- One rail used eight times in a robot's cabinet frame: along the door openings, under the roof and under the material hopper.
- In six places it fills the 338 mm between a rear and a middle post, both 30 square; datum is the rear post's front face. The two under the hopper lie against the inner side of such a rail, end to end with it.
- Roof and hopper flange lie flat on it and are held by M5 screws at 48 and 204 from the datum, on the middle of its upper face.
- Worst load: half of a full hopper, 515 N, on one rail.
- The inside of the rail cannot be reached once the frame is joined.
- Indoors, with splashes of paint and water.
- 800 a year.

One piece for all eight places saves sorting and spares, at the price of two unused holes in some of them. It is 30 × 30 × 2 square tube of S235, flush with the posts and sawn to 338 mm for welding.

Taken as a beam with the whole 515 N in the middle, the moment is 515 × 0.338 / 4 = 44 N m. Through a section with a screw hole that gives under 30 MPa, so 2 mm of wall is ample for strength.

It is too thin to tap, though, and nobody can hold a nut inside. Each screw point therefore gets a blind rivet nut in a 7 mm hole. An 8 mm spot face, 0.6 deep, sinks the nut's head so that roof and flange lie flat. The rail is powder coated with the frame, its holes masked.

CAD program (CadQuery, mm):

```python
"""Side rail, drawn standing on end: z runs forward from the rear post's front face, and the upper face looks to +x."""

import cadquery as cq

RIVET_HOLE = 7
RIVET_HEAD = (7.9, 0.6)
HALF_LONG = 480
SKIN, TUBE, TUBE_THICK, TUBE_R = 2, 30, 2, 4
CABINET_X = -78
REAR_X = SKIN + TUBE / 2 - HALF_LONG
MID_X = CABINET_X - SKIN - TUBE / 2
RAIL_SCREWS_X = (-400, -244)


def square_bar(size, radius, long):
    return cq.Workplane("XY").rect(size, size).extrude(long).edges("|Z").fillet(radius)


def square_tube(long, plus_x):
    """Holes for rivet nuts in the +x wall."""
    half = TUBE / 2
    bore = square_bar(TUBE - 2 * TUBE_THICK, TUBE_R - TUBE_THICK, long)
    return (
        square_bar(TUBE, TUBE_R, long)
        .cut(bore)
        .copyWorkplane(cq.Workplane("YZ", origin=(half, 0, 0)))
        .pushPoints([(0, level) for level in plus_x])
        .cboreHole(RIVET_HOLE, 8, RIVET_HEAD[1], depth=half)  # the head lies flush
    )


def past(start, levels):
    return [v - start for v in levels]


REAR_BAY = (REAR_X + TUBE / 2, MID_X - TUBE / 2)


def make_side_rail():
    start, end = REAR_BAY
    return square_tube(end - start, plus_x=past(start, RAIL_SCREWS_X))


result = make_side_rail()
```
